- Backs the clamping wedge of a lathe tool in a turret disc.
- Slot: square walls, 47 mm wide, 25 mm deep, 78 mm long with 6.5 mm corners at the inner end; the wedge covers the outer 70 mm. The tool's 25 mm shank lies against one wall; the rest is for wedge and packer.
- Datum: the shank's free side and the slot's mouth.
- Wedge: against the shank, 17 mm wide at the mouth, 18.5 mm high, far flank at 8 degrees, narrower below. It can be drawn 3.5 mm deeper.
- Its two M6 screws go into the slot's floor, 7.5 mm from the shank, 18 and 52 mm from the slot's outer end. To free the wedge, one of them is moved to an M6 thread through the wedge midway between them, 35 mm from that end, and presses on what lies below.
- Screws pull 8 kN each; the side thrust is about 42 kN.
- Must not fall out when the tool is changed.
- Coolant and chips.
- 3,600 a year.

The slot has square walls and the wedge has a sloped flank, so the packer supplies the counter slope. Milling that slope into each slot of the disc would be harder, and wear would spoil the disc. The packer is a cheap piece to replace.

It is 5 mm thick at the mouth and 8.1 mm at the bottom of the 8 degree slope. The thrust spreads over the wedge's 18.5 x 70 mm, about 32 N/mm², which quenched and tempered 42CrMo4 bears without dents.

A foot 3 mm thick reaches under the wedge. The wedge's screws pass through two 6.6 mm holes in it, so the packer stays put while either screw is in. When the tool is changed, one screw presses on the solid foot between the holes to lift the wedge; the other is only slackened, and holds the packer. The foot leaves 22 mm of depth, exactly what the wedge needs when drawn fully down. It stops 1 mm short of the shank, which can then seat freely.

The piece is milled from flat bar, the slope in tilted jaws, and blackened.

CAD program (FreeCAD, mm):

```python
"""Tool packer. The wedge's counter slope, with a foot that the wedge's screws pass"""

import math
import FreeCAD as App
import Part
from FreeCAD import Vector

CLEAR = {5: 5.5, 6: 6.6, 8: 9, 10: 11, 12: 13.5, 16: 17.5}
SHANK, SLOT_LENGTH, TOOL_WEDGE, TOOL_PACKER, TOOL_TAPER = 25, 70, 17, 5, 8
TOOL_WEDGE_SCREWS = (-18, -52)
TOOL_WEDGE_SCREW_Y = 7.5
PACKER_FOOT = 3


def prism(span, points):
    """An outline drawn along x (points are y, z)."""
    corners = [Vector(span[0], y, z) for y, z in points]
    face = Part.Face(Part.makePolygon(corners + corners[:1]))
    return face.extrude(Vector(span[1] - span[0], 0, 0))


def screw_holes(places, d, grip):
    """Clearance holes down -z from where the heads bear."""
    return [Part.makeCylinder(CLEAR[d] / 2, grip, place, Vector(0, 0, -1)) for place in places]


TOOL_LEAN = math.tan(math.radians(TOOL_TAPER))
TOOL_WEDGE_SUNK = 6
TOOL_WEDGE_HEADS = [Vector(x, TOOL_WEDGE_SCREW_Y, -TOOL_WEDGE_SUNK) for x in TOOL_WEDGE_SCREWS]
PACKER_TOE, PACKER_BACK, PACKER_ROOT = 1, TOOL_WEDGE + TOOL_PACKER, (TOOL_WEDGE - (SHANK - PACKER_FOOT) * TOOL_LEAN, PACKER_FOOT - SHANK)

packer = prism((-SLOT_LENGTH, 0), [(TOOL_WEDGE, 0), PACKER_ROOT, (PACKER_TOE, PACKER_ROOT[1]), (PACKER_TOE, -SHANK), (PACKER_BACK, -SHANK), (PACKER_BACK, 0)])
packer = packer.cut(screw_holes(TOOL_WEDGE_HEADS, 6, SHANK))

result = packer
Part.show(result)
```
